We need a small bracket, two a year, to carry the front bearing of a robot's hip roll axis. It mounts on the front of the hip's pitch servo.

Datum is the hip centre, with x across, y forward and z up, in mm. The servo's flanges have their outer faces at x ±14.75 and their front edges at y 17.8. M2.5 nuts sit behind holes at y 15, z 3.7 and -13.3. Round covers of 11.8 radius stand outside the flanges. Between the flanges, x ±10.4 is free back to the servo's case at y 12, and down to a plug at z -18.7, which comes out forward. The thigh's arms sweep past from x ±20 outward.

The bearing's cap is clamped by an M3 x 10 screw on the roll axis (x 0, z 0), against a land at y 21.3, 7.4 across. A 22 mm disc turns round it with its back at y 21.5, and screw tips may show through the disc. At worst the bearing takes the whole robot, 23 N downward, at about y 23.

The bracket is a 3 mm plate across the servo's front with an ear at each side, printed in resin. The ears, 2.5 mm thick, pass over the flanges with 0.2 mm of play in all; a lead-in starts them. They end at x ±17.35, which leaves room for screw heads before the thigh's arms, and stop 0.3 mm short of the round covers.

The load acts about 8 mm ahead of the screws: 23 × 8 = 184 N·mm. With holes 17 mm apart that is 11 N, shared by two ears.

The land for the cap stands in a ring 21 mm across and 0.5 mm deep, so screw tips coming through the disc don't rub. The M3 screw needs a steel nut, as a thread in resin would strip. Its pocket is in an 11.5 mm boss on the back, which fits between the servo's flanges.

The model, in CadQuery:

```python
"""Idler bracket. In front of the pitch servo, it carries the second bearing of the roll axis"""

import math
import cadquery as cq

HIP_IDLER_Y = 3.5
MX_FLANGE = 14.75
MX_COVER = 17.75
MX_ROW = 15
MX_ROWS = (3.7, -13.3, -30.3)
MX_BOSS = 7.4
HORN_D = 22
HORN_BACK = 18
M25_HOLE = 2.7
M3_HOLE = 3.3
NUTS = {2: (4, 1.6), 2.5: (5, 2), 3: (5.5, 2.4)}  # ISO 4032
PLAY = 0.2
NUT_PLAY = 0.1
LEAD_IN = 0.5
MX_STRADDLE = MX_FLANGE + PLAY / 2
IDLER_LAND = HORN_BACK - PLAY
ARM_IN = 20
HOOD_D = 11.5
WALL = 3
EAR_T, EAR_TOP, EAR_FOOT, EAR_EDGE, IDLER_NUT_TOP = 2.5, 7.5, -17.3, 12.1, 15.5  # the ears, and the M3 nut's seat, measured from HIP_IDLER_Y

ROLL_IDLER_SEAT = cq.Plane(origin=(0, HIP_IDLER_Y, 0), xDir=(1, 0, 0), normal=(0, 1, 0))


def round_bar(d, z0, z1):
    """A cylinder on the roll axis, between two distances from the idler's seat."""
    return cq.Workplane(ROLL_IDLER_SEAT).workplane(offset=z0).circle(d / 2).extrude(z1 - z0)


face, back = HIP_IDLER_Y + MX_COVER, IDLER_NUT_TOP - NUTS[3][1] - LEAD_IN

# Two ears that straddle an MX-28 whose axis lies along x, with holes for the upper two of one row.
# The plate between them bows as the screws take up the play.
half = [
    (MX_STRADDLE + EAR_T, face),
    (MX_STRADDLE + EAR_T, EAR_EDGE),
    (MX_STRADDLE + LEAD_IN, EAR_EDGE),
    (MX_STRADDLE, EAR_EDGE + LEAD_IN),
    (MX_STRADDLE, face - WALL),
]
bracket = (
    cq.Workplane("XY", origin=(0, 0, EAR_FOOT))
    .polyline(half + [(-x, y) for x, y in reversed(half)])
    .close()
    .extrude(EAR_TOP - EAR_FOOT)
)
screws = (
    cq.Workplane("YZ")
    .pushPoints([(MX_ROW, z) for z in MX_ROWS[:2]])
    .circle(M25_HOLE / 2)
    .extrude(ARM_IN, both=True)
)
bracket = bracket.cut(screws).union(round_bar(HOOD_D, back, MX_COVER - WALL))

# The boss that the idler's cap is screwed down on, in a relief for the screws' tips.
bracket = (
    bracket.cut(round_bar(HORN_D - 1, MX_COVER - LEAD_IN, MX_COVER))
    .union(round_bar(MX_BOSS, MX_COVER - LEAD_IN, IDLER_LAND))
    .cut(round_bar(M3_HOLE, back, HORN_BACK))
)

# The pocket for a nut, with its corners along x.
nut = (
    cq.Workplane(ROLL_IDLER_SEAT)
    .workplane(offset=back)
    .polygon(6, (NUTS[3][0] + NUT_PLAY) / math.cos(math.pi / 6))
    .extrude(IDLER_NUT_TOP - back)
)

result = bracket.cut(nut)
```
